- The thumb pad that opens a pool cleaner's lid: pushed 5 mm rearward, it carries a latch hook with it. A spring returns it.
- Datum: the floor of a pocket in the lid, middle of its rear wall; y forward, z up, mm.
- Pocket: 32 wide at y 0, 22 at y 44, corner radii 4 and 7. Its walls meet the floor in a 0.7 radius. The lid's surface round it falls 20° toward the front and is about 20 above the floor at y 24.
- A slot through the pocket's floor, 2.8 thick, is 6.9 wide and runs from y 11.7 to 35.3 with round ends.
- The hook hangs below, its top at z −3, with 3.4 holes at y 20 and 32 when shut.
- About 5 N to move it; wet fingers, sun, chlorine.
- 30,000 a year.

The pad needs 5 mm of free pocket behind it, so its rear edge starts at y 5.7 and its front edge at 43.3. Its sides narrow toward the front like the pocket's, and moving rearward only gives them more room. Shut is the tight place: with the pocket's own widths and a gap of 0.7 mm all round, they would stand only 0.2 mm from its walls toward the rear, and their sharp lower edges would ride on its 0.7 radius and lift the pad 0.2 mm, which is all the play between hook and floor. So each side comes in another 0.5 mm, which leaves 0.7 mm there and keeps the edges on the flat floor.

Two bosses, 6.6 mm across, go down through the slot to the hook. They do three jobs: they take its screws in 2.4 mm pilots, guide the slide, and stop it. Together they span 18.6 mm in a slot of 23.6 mm, which leaves the 5 mm of travel.

The top follows the lid's 20° slope, with three ridges 0.9 mm high for a wet thumb. Inside it is hollow, with 2 mm sides and a 2.2 mm top, to avoid sink marks.

Acetal slides on the lid without grease. It must be a UV-stabilised grade, as plain acetal chalks and cracks in the sun. Everything draws up or down, so the injection mould needs no slides.

The model, in CadQuery:

```python
"""Latch pad. The thumb pad that frees the lid when it is pushed rearward. The brief's datum lies at (0, 92, 243) here; y is forward and z up."""

import math
import cadquery as cq

WALL = 2.8  # of the lid, and so of the pocket's floor
DRAFT = 1
TIGHT_BLEND = 1
PILOT_3 = 2.4
BOSS_3 = 6.6
SIDE_INSET = 0.5  # brings each side in, so that its lower edge clears the radius at the pocket's floor
LATCH_Z, LATCH_REAR, LATCH_FRONT, LATCH_TRAVEL, LATCH_GAP, LATCH_SCREWS = 243, 92, 136, 5, 0.7, (112, 124)


def tan(degrees):
    return math.tan(math.radians(degrees))


def polar(r, degrees):
    return r * math.cos(math.radians(degrees)), r * math.sin(math.radians(degrees))


def latch_plan(inset):
    """The pad's rounded outline, brought in by inset all round."""
    rear = LATCH_REAR + LATCH_TRAVEL
    slope = (16 - 11) / (LATCH_FRONT - rear)

    def half(y):
        return 16 - SIDE_INSET - slope * (y - rear) - inset * math.hypot(1, slope)

    y0, y1 = rear + inset, LATCH_FRONT - inset
    points = [(half(y0), y0), (half(y1), y1), (-half(y1), y1), (-half(y0), y0)]
    return (
        cq.Sketch()
        .polygon([*points, points[0]])
        .vertices("<Y").fillet(4 - inset)
        .reset()
        .vertices(">Y").fillet(7 - inset)
        .reset()
    )


def pin(d, start, end, draft, y):
    """A round boss or core, d across at start; draft narrows it toward end."""
    height = end - start
    return cq.Workplane(
        obj=cq.Solid.makeCone(d / 2, d / 2 - height * tan(draft), height, cq.Vector(0, y, start))
    )


PAD_CROWN = cq.Plane(origin=(0, 116, 262), xDir=(1, 0, 0), normal=(0, *polar(1, 70)))


def below_crown(depth):
    """The space that lies more than depth under the crown."""
    return cq.Workplane(PAD_CROWN).workplane(offset=-depth).rect(80, 80).extrude(-40)


CEILING = 2.2  # depth of the hollow's ceiling under the crown

hollow = (
    cq.Workplane("XY", origin=(0, 0, LATCH_Z - 1))
    .placeSketch(latch_plan(LATCH_GAP + 2))
    .extrude(275 - LATCH_Z + 1, taper=DRAFT)
    .intersect(below_crown(CEILING))
)
pad = (
    cq.Workplane("XY", origin=(0, 0, LATCH_Z))
    .placeSketch(latch_plan(LATCH_GAP))
    .extrude(275 - LATCH_Z, taper=DRAFT)
    .intersect(below_crown(0))
    .cut(hollow)
)

# screw bosses
for y in LATCH_SCREWS:
    pad = pad.union(pin(BOSS_3, LATCH_Z - WALL - 0.2, 268, -0.55, y).intersect(below_crown(1)))

# blend the ceiling into the walls and the bosses
pad = (
    pad.edges()
    .filter(lambda e: abs(PAD_CROWN.toLocalCoords(e.Center()).z + CEILING) < 0.01)
    .fillet(TIGHT_BLEND)
)

# thumb ribs
ribs = (
    cq.Workplane(PAD_CROWN)
    .workplane(offset=-0.5)
    .pushPoints([(0, y) for y in (-9, -1, 7)])
    .placeSketch(cq.Sketch().rect(16, 3.4).vertices().fillet(1.6).reset())
    .extrude(0.9 + 0.5, taper=30)
)
pad = pad.union(ribs)

# pilot holes
for y in LATCH_SCREWS:
    pad = pad.cut(pin(PILOT_3, LATCH_Z - WALL - 0.2, 268, 0.55, y).intersect(below_crown(2)))

result = pad
```
